The roof closes the suction box on top of a clean bench, and room air enters through a prefilter lying in it. It comes off for service. Positions are from the cabinet's back and its centre line.

- Outside width over the walls: 991 mm.
- M4 screws: at ±445 mm, 30, 250 and 470 mm forward; and at 0 and ±390 mm, 578.5 mm forward.
- Prefilter: 600 x 440 mm, centred 280 mm forward, lifted straight out by hand. A pan fixed under the roof carries it.
- A front cover hinges about a line 618.5 mm forward. Its hinges sit on pads 62 x 23 x 1.2 mm, flush with the outer front corners. The roof must lift off with the hinges in place.
- The wall tops have openings of 70 x 98 mm, centred at ±450 mm and 544 mm forward, the long side running front to back. The roof must cover them.
- 400 a year, for rooms at 10 to 40 °C.

Everything the roof rests on is at one level, so it can be a flat sheet with no folds. It is laser cut from DC01 steel and powder coated once the prefilter's pan is welded on. A thickness of 1.2 mm brings its top level with the hinge pads.

It covers the full 991 mm so that the openings in the wall tops are shut, and it runs forward to the hinge line at 618.5 mm.

Each front corner has a notch that clears its hinge pad by 0.5 mm. With nine screws out, the roof therefore lifts straight up and the cover stays hung. The notches end 2 mm in front of the wall openings, which stay covered.

The prefilter opening is 603 x 443 mm, or 1.5 mm of play on each side, so the filter drops in and lifts out by hand.

What remains weighs about 3.2 kg without the pan: 0.343 m² x 1.2 mm x 7,850 kg/m³. One person can lift it off.

The part in build123d (millimetres):

```python
"""Roof."""

from math import cos, radians, tan
from build123d import *

UP, DOWN, RIGHT, LEFT, FRONT, BACK = (0, 0, 0), (180, 0, 0), (0, 90, 0), (0, -90, 0), (90, 0, 0), (-90, 0, 0)
INWARD = {-1: RIGHT, 1: LEFT}
T = 1.2
HALF, POST, DEPTH, BASE, TOP, LEAN = 495.5, 80, 725, 650, 1585, 6.5
INNER, EAVE = HALF - POST, TOP - T
FACE = Location((0, -DEPTH, BASE), (-LEAN, 0, 0))  # the leaning front: x across, y into the cabinet, z up the posts
LINER_Y = -16
LINER_GAP = 1
CEILING = 1210
CHAMBER = 30
SHELF = CEILING + CHAMBER
PANEL_N = 24
PANEL_LOW = 547
PANEL_HIGH = 912
HINGE_PAD = (62, 23)
STROKE = 330
HANGER_S = 522
HANGER_H = 44
PULLEY_S = 900
COVER_LOW = 492
HINGE_T = 4
LIGHT_X = 295
LIGHT_N = -26
FILTER_Y = -330
CLAMP_X = 403.5
PREFILTER = (600, 440)
PREFILTER_Y = -280
UV_Y = -36
UV_L = 591
TRAY_SIZE = (260, 150)
TRAY_H = 12
INLET_PITCH = 60


def front_y(z, n=0):
    """The y of the plane n behind the posts' faces, at height z."""
    return -DEPTH + (z - BASE) * tan(radians(LEAN)) + n / cos(radians(LEAN))


def on_face(x, n, s, turn=UP):
    return FACE * Location((x, n, s), turn)


def both(table):
    return table[-1] + table[1]


TRAY = Plane((INNER - TRAY_H, -320, 1490), (0, -1, 0), (-1, 0, 0)).location
SENSOR = TRAY * Location((80, 10, 0))
OUTLET = Plane((INNER, -75, 867), (0, -1, 0), (-1, 0, 0)).location  # NEMA 5-15R
INLET = Plane((HALF - POST / 2, 0, 689), (-1, 0, 0), (0, 1, 0)).location  # IEC 60320 C14
BALLAST = Plane((INNER, -48, 1500), (0, 0, 1), (-1, 0, 0)).location
HINGE_AXIS = Vector(0, front_y(TOP), TOP + HINGE_T)
HINGE_PADS = [Location((s * (HALF - HINGE_PAD[0] / 2), HINGE_AXIS.Y + HINGE_PAD[1] / 2, EAVE), (0, 90 - 90 * s, 0)) * Pos(0, 0, s * T / 2) for s in (-1, 1)]
HOLDERS = [Location((s * UV_L / 2, UV_Y, SHELF), (0, 0, 90 - 90 * s)) for s in (-1, 1)]
PILLARS = [Location((s * CLAMP_X, FILTER_Y + y, SHELF), DOWN) for s in (-1, 1) for y in (-215, -72, 72, 215)]
LINER_TOP, LINER_LOW = ([Location((x, LINER_Y, z), BACK) for x in (-381, -127, 127, 381)] for z in (1219.5, 658))
LINER_SIDE = {s: [Location((s * (INNER - LINER_GAP - T), -7.5, z), INWARD[s]) for z in (718, 940, 1162)] for s in (-1, 1)}
ROOF_SIDE = {s: [Location((s * 445, y, TOP)) for y in (-30, -250, -470)] for s in (-1, 1)}
ROOF_FRONT = [Location((x, front_y(EAVE, PANEL_N) + 16, TOP)) for x in (-390, 0, 390)]
PANEL_TOP, PANEL_FOOT = ([on_face(x, PANEL_N, s, FRONT) for x in (-390, -130, 130, 390)] for s in (PANEL_HIGH - 9, PANEL_LOW + 8))
PULLEY_SCREWS = {s: [on_face(s * 463, 0, PULLEY_S + k, FRONT) for k in (-12, 12)] for s in (-1, 1)}
BUFFERS, BUFFER_SEAT = [on_face(s * 425, 0, HANGER_S + HANGER_H / 2 + STROKE + 9.4, FRONT) for s in (-1, 1)], 2.8
SCREWS = {  # M4 x 8, by what they fix; their seats are masked from the paint, so they earth the panels too
    "Liner": LINER_TOP + LINER_LOW + both(LINER_SIDE),
    "Roof": both(ROOF_SIDE) + ROOF_FRONT,
    "Service panel": PANEL_TOP + PANEL_FOOT,
    "Pulley bracket": both(PULLEY_SCREWS),
    "Sash buffer": [at * Pos(0, 0, BUFFER_SEAT) for at in BUFFERS],
    "Diffuser": [at * Pos(0, 0, CHAMBER + T) for at in PILLARS],
    "Inlet plate": [INLET * Location((i * INLET_PITCH / 2, j * INLET_PITCH / 2, T)) for i in (-1, 1) for j in (-1, 1)],
    "Tray": [TRAY * Location((i * (TRAY_SIZE[0] / 2 + 10), j * 55, T - TRAY_H)) for i in (-1, 1) for j in (-1, 1)],
    "Lamp holder": [at * Location((20, 0, -3), DOWN) for at in HOLDERS],
    "Outlet": [OUTLET * Location((0, j * 40, 3)) for j in (-1, 1)],
    "Ballast": [BALLAST * Location((i * 68, 0, 3)) for i in (-1, 1)],
    "Pressure sensor": [SENSOR * Location((i * 26, 0, 3)) for i in (-1, 1)],
    "Work light": [on_face(i * LIGHT_X, LIGHT_N, COVER_LOW, DOWN) for i in (-1, 1)],
}
CLEAR_M4 = 4.5


def corners(x0, x1, y0, y1):
    return [(x0, y0), (x1, y0), (x1, y1), (x0, y1)]


def holes(d, places, reach=8):
    """Round holes through the wall at each place."""
    with Locations(*places):
        Cylinder(d / 2, 2 * reach, mode=Mode.SUBTRACT)


def opening(place, width, height, radius=2, reach=3):
    with BuildSketch(place) as shape:
        RectangleRounded(width, height, radius)
    extrude(shape.sketch, reach, both=True, mode=Mode.SUBTRACT)


with BuildPart() as roof:
    with BuildSketch(Plane.XY.offset(EAVE)):
        Polygon(*corners(-HALF, HALF, HINGE_AXIS.Y, 0), align=None)
        fillet(vertices(), 2)
    extrude(amount=T)
    opening(Location((0, PREFILTER_Y, TOP)), PREFILTER[0] + 3, PREFILTER[1] + 3)
    for at in HINGE_PADS:  # it lifts off past the hinges
        opening(at, HINGE_PAD[0] + 1, HINGE_PAD[1] + 1, 0.4)
    holes(CLEAR_M4, SCREWS["Roof"])

result = roof.part
```
